- Covers the electrical drawer of a rail cart against grinding dust.
- Datum: the front panel's outer face, drawer's middle, drawer's underside.
- The drawer is 500 wide and 495 long. Eight M5 standoffs end 220 up, 16 in from the edges: at the four corners and midway along each side.
- A foam strip, 8 wide and 6 thick, lies under the lid, 2 in from the edge. It rests on a rim 216 up.
- The drawer slides out under a frame edge 227 up. Screw heads are 2.75 high.
- Controls on the front panel reach 174 up. Cables plug in at the rear.
- It is taken off for fault-finding with hand tools. 60 a year.

There are only 7 mm between standoffs and frame, so the lid has to be thin and flat on top. In 2 mm DC01 its top is at 222 and the screw heads at 224.75, which leaves about 2 mm when the drawer slides out.

Three lips, 28 mm deep, stiffen the sheet and shed dust past the joint. The front one laps over the panel and ends 20 mm above the controls. The rear has no lip, so the plugs stay free. All lips have 1 mm of play to the drawer, which makes the lid 506 mm wide outside. Both are folded sheet: lid and drawer can each be 0.5 mm off over their width, 1 mm together, against 2 mm of play in all. With 0.3 mm a side, 0.6 mm in all, some lids would jam.

Sixty a year suit laser cutting and a press brake. The side lips stop 6 mm short of the front one's face, and the front one as far from theirs, so the bends do not meet.

The lid comes to rest on the standoffs, which squeeze the foam from 6 to 4 mm, however hard the screws are turned. Its eight holes are 5.8 mm, to forgive bending error.

CAD program (CadQuery, mm):

```python
"""Drawer lid."""

import cadquery as cq

DRAWER_L = 495
DRAWER_W = 500
DRAWER_H = 220
SHEET_T = 2
LID_LIP = 28
LID_PLAY = 1  # a side; lid and drawer can each be 0.5 off over their width
LID_SCREW_INSET = 16
LID_HOLE_D = 5.8

RIM_HOLES = [(i * (DRAWER_L / 2 - LID_SCREW_INSET), j * (DRAWER_W / 2 - LID_SCREW_INSET)) for i in (-1, 0, 1) for j in (-1, 0, 1) if i or j]
LID_HOLES = [(x - DRAWER_L / 2, y) for x, y in RIM_HOLES]
LID_HALF = DRAWER_W / 2 + LID_PLAY + SHEET_T
LID_FRONT = LID_PLAY + SHEET_T
LID_TOP = DRAWER_H + SHEET_T
FOLD_RELIEF = 3 * SHEET_T  # a flange ends so far inside the face of the next, clear of its bend


def folded_edge(workplane, start, out):
    """Profile of the top sheet from start to out, bent down there to a flange."""
    return (
        workplane.moveTo(start, LID_TOP)
        .lineTo(out - 2 * SHEET_T, LID_TOP)
        .tangentArcPoint((out, LID_TOP - 2 * SHEET_T), relative=False)
        .lineTo(out, LID_TOP - LID_LIP)
        .lineTo(out - SHEET_T, LID_TOP - LID_LIP)
        .lineTo(out - SHEET_T, DRAWER_H - SHEET_T)
        .tangentArcPoint((out - 2 * SHEET_T, DRAWER_H), relative=False)
        .lineTo(start, DRAWER_H)
        .close()
    )


end = LID_FRONT - FOLD_RELIEF

sides = (
    folded_edge(cq.Workplane("YZ", origin=(end, 0, 0)), 0, LID_HALF)
    .extrude(-DRAWER_L - end)
    .mirror("XZ", union=True)
)
front = folded_edge(cq.Workplane("XZ"), end, LID_FRONT).extrude(LID_HALF - FOLD_RELIEF, both=True)

result = (
    sides.union(front)
    .faces(">Z")
    .workplane(origin=(0, 0, LID_TOP))
    .pushPoints(LID_HOLES)
    .hole(LID_HOLE_D)
)
```
